In a finger linkage of a data glove, this part joins a base pivot to a second one 81.3 mm ahead and 41.4 mm towards the finger, where straight ahead has turned by 38°; the knuckle lies beneath. At the base it turns from 85° up to 50° down in a slot 3.3 mm wide between two 3 x 6 x 2.5 mm bearings; the slot's stop tooth, straight behind the axis, is 36° wide and begins 4.5 mm from it, and the part must grip a 2.99 mm steel pin; at the far end it carries two flanged bearings (3 x 6 x 2.5 mm, flange 7.2 mm) round another link's notched tongue, 13.6 mm across and 3.1 mm thick, and a sensor cap with an 11.4 mm spigot, 11.88 mm over its six crush ribs, and a 1.6 mm screw 8.8 mm behind the axis. A 1.5 mm cable must be laid along it without threading, the far pivot may be pushed with 5 N in the bending plane or 2 N sideways, and 800 are needed a year at 0 to 40 °C.

The neck of the tongue takes a sideways push on a thin section. It is 2.6 mm thick and 9 mm deep, and 2 N at the far pivot, 73 mm ahead of it, gives 2 × 73 / 10.1 = 14 MPa in bending, besides about 5 MPa of shear from twist, which PA12 bears.

A hub of 0.25 mm on each side makes the tongue 3.1 mm thick, so that only the bearings' inner rings touch it. The hole is 2.89 mm, which grips the pin with 0.1 mm of press even when the nylon is warm and damp. The notch spans 171°: 135° of travel and 36° of tooth.

The beam is 8 mm wide and 10 mm deep. Its 24 mm bend carries it about 12 mm outside the line between the pivots, over the knuckle.

The cable lies in an open duct 3 mm wide. Along the middle this widens to 5 mm to save weight, under a recess for a cover.

I print the link lying on its side, then drill the pin hole and ream the 5.96 mm bearing seats in one jig.

The model, in build123d:

```python
"""Long link. The origin lies on the base pivot's axis, which is Z; X leads ahead, and Y down to the finger."""

import math
from functools import cache
from itertools import accumulate, pairwise
from build123d import *

HEAD_R = 7
FAR, SLOT_FAR, SLOT_NEAR, NEAR = -5.8, -3.3, 0, 3.5  # faces of the fork's two cheeks
MID = (SLOT_FAR + SLOT_NEAR) / 2
SLOT_R, SLOT_BACK = 7.4, 8.2
TONGUE_R, TONGUE_T, SHOULDER = 6.8, 2.6, 8.5
HUB_D, HUB_H = 4.4, 0.25  # a hub on each side of a tongue meets only the bearing's inner ring
STOP_R, STOP_HALF = 4.2, 18  # a tooth in the fork runs in a notch of the tongue
LEAD_IN = 0.3
EDGE = 0.5
FORK_BEARING, SEAT_BEARING = (3, 6, 7.2), (4, 7, 8.2)  # MF63ZZ and MF74ZZ, shielded: bore, outside, flange
BEARING_W = 2.5
FLANGE_W = 0.6
BEARING_TOP = SLOT_NEAR + BEARING_W
PRESS, SLIDE = 0.04, 0.01  # seats are reamed under size; pins slide in the inner rings, so that no force goes through the balls
PIN_PRESS = 0.1  # so that the tongue still grips its pin when it is warm and damp
PIN_HOLE_D = FORK_BEARING[0] - SLIDE - PIN_PRESS
END_ROOM = 0.3  # for the 4 mm bearing only, which this link doesn't carry
RECESS_D = 11.8
CAP_TAIL = 12
CAP_SCREW_X = -8.8
CAP_PILOT = (1.25, 4.8)
LINK_W, FORK_L = 8, 18
LONG_COURSE, LONG_DEPTH = (20, 24, 38, 59), 10
DUCT_W, DUCT_FLOOR, DUCT_START, DUCT_END = 3, -1, 11.5, 14  # the harness lies loose in the link, free to twist
POCKET_W, POCKET_FLOOR = 5, -2.2  # under the cover, the duct widens to save weight
COVER_T = 1
COVER_START = 21
COVER_END = 21
BASE_RANGE = (-85, 50)


def polar(r, angle):
    return r * math.cos(math.radians(angle)), r * math.sin(math.radians(angle))


def spot(place, x=0, y=0, z=0):
    return (place * Pos(x, y, z)).position


def legs_of(course):
    """A link's centre line as legs of (length, turn)."""
    first, radius, angle, last = course
    return [(first, 0), (radius * math.radians(angle), angle), (last, 0)]


def length_of(legs):
    return sum(length for length, _ in legs)


def station(legs, s=math.inf):
    """The place on a centre line at the distance s, heading along it."""
    x = y = heading = 0
    for length, turn in legs:
        run = min(s, length)
        bend = turn * run / length
        dx, dy = polar(2 * run / math.radians(bend) * math.sin(math.radians(bend / 2)) if bend else run, heading + bend / 2)
        x, y, heading, s = x + dx, y + dy, heading + bend, s - run
    return Pos(x, y) * Rot(Z=heading)


def ribbon(legs, left, right, start=0, end=None):
    """The face between two offsets of a centre line."""
    end = end or length_of(legs)
    breaks = [start, *(s for s in accumulate(length for length, _ in legs) if start + 0.01 < s < end - 0.01), end]
    with BuildSketch() as face:
        with BuildLine():
            for a, b in pairwise(breaks):
                for side in (left, right):
                    p, m, q = (spot(station(legs, s), 0, side) for s in (a, (a + b) / 2, b))
                    if (m - (p + q) / 2).length > 0.001:
                        ThreePointArc(p, m, q)
                    else:
                        Line(p, q)
            for s in (start, end):
                Line(spot(station(legs, s), 0, left), spot(station(legs, s), 0, right))
        make_face()
    return face.sketch


def outline(points, radius=0):
    with BuildSketch() as face:
        with BuildLine():
            Polyline(*points, close=True)
        make_face()
        if radius:
            fillet(face.vertices(), radius)
    return face.sketch


def discs(z, d, places=((0, 0),)):
    with BuildSketch() as face:
        with Locations(*places):
            Circle(d / 2)
    return Pos(Z=z) * face.sketch


def sector(r0, r1, a0, a1):
    with BuildSketch() as face:
        with BuildLine():
            for r in (r0, r1):
                CenterArc((0, 0), r, a0, a1 - a0)
            for a in (a0, a1):
                Line(polar(r0, a), polar(r1, a))
        make_face()
    return face.sketch


def teardrop(radius, back, half):
    """A round head with a tail that ends square, 2 * half high, at -back."""
    touch = 180 - math.degrees(math.atan2(half, back) + math.acos(radius / math.hypot(back, half)))
    with BuildSketch() as face:
        with BuildLine():
            CenterArc((0, 0), radius, -touch, 2 * touch)
            Polyline(polar(radius, touch), (-back, half), (-back, -half), polar(radius, -touch))
        make_face()
    return face.sketch


def turned(*profile):
    """A solid of revolution about Z from its (r, z) outline."""
    with BuildPart() as part:
        revolve(Plane.XZ * outline(profile), Axis.Z)
    return part.part


def pilot(d, depth):
    """A blind hole from z = 0 down, in which a screw forms its thread."""
    r = d / 2
    return turned((0, 0), (r + LEAD_IN, 0), (r, -LEAD_IN), (r, -depth), (0, -depth - 0.6 * r))


def rims(part, *levels):
    """The edges that lie flat at these heights."""
    return [e for e in part.edges() if any(all(abs((e @ t).Z - z) < 0.001 for t in (0, 0.3, 1)) for z in levels)]


def flange_seats(bearing):
    """The heights of the faces under the far and the near bearing's flange."""
    return FAR + FLANGE_W, BEARING_TOP - FLANGE_W - (END_ROOM if bearing == SEAT_BEARING else 0)


@cache
def bearing_bores(bearing):
    """Seats of both bearings and their flanges, the cap's recess and its screw hole."""
    r, flange = (bearing[1] - PRESS) / 2, bearing[2] / 2 + 0.2
    low, high = flange_seats(bearing)
    with BuildPart() as tool:
        add(turned((0, FAR), (flange, FAR), (flange, low), (r + LEAD_IN, low), (r, low + LEAD_IN), (r, high - LEAD_IN),
                   (r + LEAD_IN, high), (flange, high), (flange, BEARING_TOP), (RECESS_D / 2, BEARING_TOP),
                   (RECESS_D / 2, NEAR), (0, NEAR)))
        add(Pos(CAP_SCREW_X, 0, NEAR) * pilot(*CAP_PILOT))
    return tool.part


def fork_slot(floor):
    """The room for a tongue, down to Y = floor behind it, less the stop tooth."""
    with BuildSketch() as face:
        Circle(SLOT_R)
        add(outline([(-SLOT_BACK, -HEAD_R - 1), (SLOT_R, -HEAD_R - 1), (SLOT_R, floor), (-SLOT_BACK, floor)]))
        add(sector(STOP_R + 0.3, 2 * SLOT_BACK, 180 - STOP_HALF, 180 + STOP_HALF), mode=Mode.SUBTRACT)
    return Pos(Z=SLOT_FAR) * face.sketch


def tongue(depth, limits):
    """A disc on a neck, with two hubs, the notch that limits its turn and the hole in which the pin is pressed."""
    low, high, r = MID - TONGUE_T / 2 - HUB_H, MID + TONGUE_T / 2 + HUB_H, PIN_HOLE_D / 2
    with BuildPart() as part:
        with BuildSketch(Plane.XY.offset(MID)):
            Circle(TONGUE_R)
            Rectangle(SHOULDER + 1, depth, align=(Align.MIN, Align.CENTER))
            add(sector(STOP_R, SLOT_R, 180 - limits[1] - STOP_HALF, 180 - limits[0] + STOP_HALF), mode=Mode.SUBTRACT)
        extrude(amount=TONGUE_T / 2, both=True)
        extrude(discs(low, HUB_D), high - low)
        add(turned((0, low), (r, low), (r, high - LEAD_IN), (r + LEAD_IN, high), (0, high)), mode=Mode.SUBTRACT)
    return part.part


course = LONG_COURSE
depth = LONG_DEPTH
limits = BASE_RANGE

legs = legs_of(course)
length, head, step = length_of(legs), station(legs), NEAR - LINK_W
with BuildSketch() as side:
    add(ribbon(legs, depth / 2, -depth / 2, SHOULDER))
    add(head * teardrop(HEAD_R, CAP_TAIL, depth / 2))
with BuildPart() as cheek:
    extrude(Pos(Z=FAR) * side.sketch, -FAR)
    fillet(rims(cheek, FAR), EDGE)
    ramp = outline([(-FORK_L, FAR), (2 * HEAD_R, FAR), (2 * HEAD_R, 0), (-FORK_L + FAR, 0)])
    extrude(head * (Plane.XZ * ramp), 2 * depth, both=True, mode=Mode.INTERSECT)
with BuildPart() as part:
    extrude(Pos(Z=step) * side.sketch, LINK_W)
    fillet(rims(part, step, NEAR), EDGE)
    add(cheek.part)
    add(tongue(depth - 2 * EDGE, limits))
    extrude(head * fork_slot(HEAD_R + 1), SLOT_NEAR - SLOT_FAR, mode=Mode.SUBTRACT)
    add(head * bearing_bores(FORK_BEARING), mode=Mode.SUBTRACT)
    extrude(Pos(Z=DUCT_FLOOR) * ribbon(legs, DUCT_W / 2, -DUCT_W / 2, DUCT_START, length - DUCT_END), LINK_W, mode=Mode.SUBTRACT)
    extrude(Pos(Z=POCKET_FLOOR) * ribbon(legs, POCKET_W / 2, -POCKET_W / 2, COVER_START + 1, length - COVER_END - 1), LINK_W, mode=Mode.SUBTRACT)
    extrude(Pos(Z=NEAR - COVER_T) * ribbon(legs, depth, -depth, COVER_START, length - COVER_END), COVER_T, mode=Mode.SUBTRACT)

result = part.part
```
